A robot's laser scanner stands ahead of the mast that carries it, above a thin plastic roof that can't bear load. This part links the two. Datum: the mast's axis and its top end; forward is plus.

- Mast: aluminium box tube, 40 x 40 x 3 mm.
- The scanner's axis is at +86 mm. Its base has four legs, 12 mm across, which stand on this part 37 mm fore and aft and 39 mm to each side of that axis. M5 screws come down through them and need threads here.
- A cable with its plug, up to 18 mm across, passes up on the scanner's axis.
- Under the roof there is room to +135 mm forward, 55 mm to each side and 9 mm up.
- A flat sheet lies against the mast's back, at -20 mm, and runs up past its end. Nothing may stand out there.
- People will lean on the scanner: allow 300 N down on its axis.
- One per robot, 50 robots a year.

With only 9 mm of height, a flat plate is the natural answer. I cut it by laser from 6 mm 6061-T6, tap it and weld it to the mast's end.

It is 150 x 100 mm, from flush with the mast's back to +130 mm, so each leg stands fully on metal. Corners have a 10 mm radius. The seam along the mast's back is ground flush, so that the sheet lies flat.

The load hangs 66 mm in front of the mast's front wall: 300 × 66 = 19.8 N m. If I count only the 40 mm of width over the mast, the section is 240 mm³ and the stress 82 MPa. Welding softens this alloy to somewhat over 100 MPa beside the seam, so it holds, but I wouldn't go thinner.

Six millimetres also gives the M5 threads more than seven turns, so no nuts are needed where no hand can reach. A 20 mm hole on the scanner's axis passes the plug.

The part in OpenSCAD (millimetres):

```openscad
// Mast head.
//
// x points forward from the robot's middle, so the mast's axis lies at x = 230; z = 0 is the mast's top end.

$fn = 96;
eps = 0.01;

SIDES = [1, -1];  // left, right
TOWER_X = 210;
MAST_PLATE_T = 6;
MAST_HEAD = [360, 50];
SCANNER_X = 316;
SCANNER_BOLTS = [37, 39];

function corners(x, y) = [for (a = SIDES, b = SIDES) [a * x, b * y]];

// Through holes in the plate, at each place.
module holes(places, d) {
    for (place = places)
        translate([place[0], place[1], -eps])
            cylinder(d = d, h = MAST_PLATE_T + 2 * eps);
}

module slab(length, width, radius, z0, z1, at = [0, 0]) {
    translate([at[0], at[1], z0])
        linear_extrude(z1 - z0)
            offset(r = radius)
                square([length - 2 * radius, width - 2 * radius], center = true);
}

SCANNER_SCREWS = [for (at = corners(SCANNER_BOLTS[0], SCANNER_BOLTS[1])) [SCANNER_X, 0] + at];

difference() {
    slab(MAST_HEAD[0] - TOWER_X, 2 * MAST_HEAD[1], 10, 0, MAST_PLATE_T, [(MAST_HEAD[0] + TOWER_X) / 2, 0]);
    holes(SCANNER_SCREWS, 5);
    holes([[SCANNER_X, 0]], 20);
}
```
